Between a robot's two columns and its drum-shaped head goes a carrier that fills a 22 mm height. Measured from the middle, two column caps below reach from 10 to 153 mm on each side and are 68 mm deep, with M4 threads at 26 mm on the centre line and at 78 mm, 24 mm before and behind it. The drum's flat floor lies on top, drilled to match. A 40 mm pipe stands on that floor in the middle and brings down a 150 N slap; a stop button's lead passes up inside it. Someone may also lean on the head with 100 N, 202 mm from the middle. Indoors, five a year, as light as is sensible.

The beam is mostly a spacer in compression, so it is solid only where something presses or pulls. It is routed from 22 mm ABS plate, 294 x 68 mm, as wide as the caps are deep.

Five pockets leave a 3 mm floor, 4 mm outer walls and cross ribs. The ribs, 16 and 19 mm wide, stand where the six screws pass, so tightening them can't crush the beam. The inner ribs start 16 mm from the middle, under the 40 mm pipe's wall, and take the slap. The pockets bring the mass from 0.46 to about 0.20 kg.

With 100 N at 202 mm to the rear, the head tries to tip over the beam's edge: 16.8 N·m, or about 105 N on each of the two front screws. A 12 mm hole in the middle passes the lead.

The part in build123d (millimetres):

```python
"""Head beam."""

from build123d import *

CLEAR = {2.2: 2.5, 3: 3.4, 4: 4.5, 5: 5.5}  # clearance holes
BEAM_Y = 34
PANEL_TOP = 831
HEAD_BEAM_L = 294
DRUM_Z = 853
HEAD_SCREW_AT = [(26, 0), (78, -24), (78, 24)]
HEAD_WALL = 4
HEAD_FLOOR = 3
HEAD_POCKETS = [(0, 32), (-50, 36), (50, 36), (-115, 56), (115, 56)]  # middle, length
STOP_LEAD_HOLE = 12
HEAD_SCREWS = [(s * x, y) for s in (-1, 1) for x, y in HEAD_SCREW_AT]


def circles(d, places):
    with BuildSketch() as s:
        with Locations(*places):
            Circle(d / 2)
    return s.sketch


with BuildPart() as p:
    with BuildSketch():
        RectangleRounded(HEAD_BEAM_L, 2 * BEAM_Y, 1)
        add(circles(CLEAR[4], HEAD_SCREWS), mode=Mode.SUBTRACT)
        Circle(STOP_LEAD_HOLE / 2, mode=Mode.SUBTRACT)
    extrude(amount=DRUM_Z - PANEL_TOP)
    with BuildSketch(Plane.XY.offset(HEAD_FLOOR)):
        for x, length in HEAD_POCKETS:
            with Locations((x, 0)):
                RectangleRounded(length, 2 * (BEAM_Y - HEAD_WALL), 6)
    extrude(amount=DRUM_Z - PANEL_TOP, mode=Mode.SUBTRACT)

result = p.part
```
